- Job: brace a corner of a wheeled robot's floor plate to its side rail, next to a wheel's steering actuator.
- Datum: the line where the rail's outer side meets the plate's top; x outward, z up.
- Rail: mild-steel box section, 80 mm high. Plate: 4 mm mild steel, reaching at least x = 118. A weld bead of up to 4 mm runs along their corner.
- Actuator: 96 mm across and 48 high, its axis at x = 72 and 56 mm to one side of the brace's middle plane.
- The actuator's cable, with a plug up to 10 mm across, crosses the brace at x = 72, z = 26.
- Worst load at the foot: 460 N up at x = 100 and 220 N down at x = 44.
- Dry indoor use; 400 a year.

Both neighbours are mild steel, so the brace is a flat S235 plate, laser-cut and welded to them. At 4 mm it matches the floor plate and can be cut from the same sheet. It stands 54 mm from the actuator's axis, which leaves 6 mm to the case.

The plate is 70 mm high at the rail and 112 long. A plain triangle would stand in the cable's way, so it falls at 45° to a toe only 16 mm high. The plug's underside is at 21, which leaves 5 mm.

The toe's root is the weak section. About 62 mm out it carries 460 N × 38 mm = 17.5 N m on a section 17 mm high, or some 90 MPa, without counting the floor plate's help. A 20 mm radius eases that corner. The inner corner is cut off by 5 mm to clear the bead.

The part in CadQuery (millimetres):

```python
"""Gusset. It ties a corner of the floor plate to its rail; x runs outward from the rail's side, and y is the brief's z, up from the plate's top."""

import cadquery as cq

FLOOR_T = 4
GUSSET_H = 70
GUSSET_TOE = 16
GUSSET_L = 112

gusset = (
    cq.Workplane("XY")
    .polyline([(0, 0), (GUSSET_L, 0), (GUSSET_L, GUSSET_TOE), (60, GUSSET_TOE), (6, GUSSET_H), (0, GUSSET_H)])
    .close()
    .extrude(FLOOR_T / 2, both=True)
    .edges(cq.selectors.NearestToPointSelector((0, 0, 0)))
    .chamfer(5)
    .edges(cq.selectors.NearestToPointSelector((GUSSET_L, GUSSET_TOE, 0)))
    .chamfer(8)
    .edges(cq.selectors.NearestToPointSelector((60, GUSSET_TOE, 0)))
    .fillet(20)
)

result = gusset
```
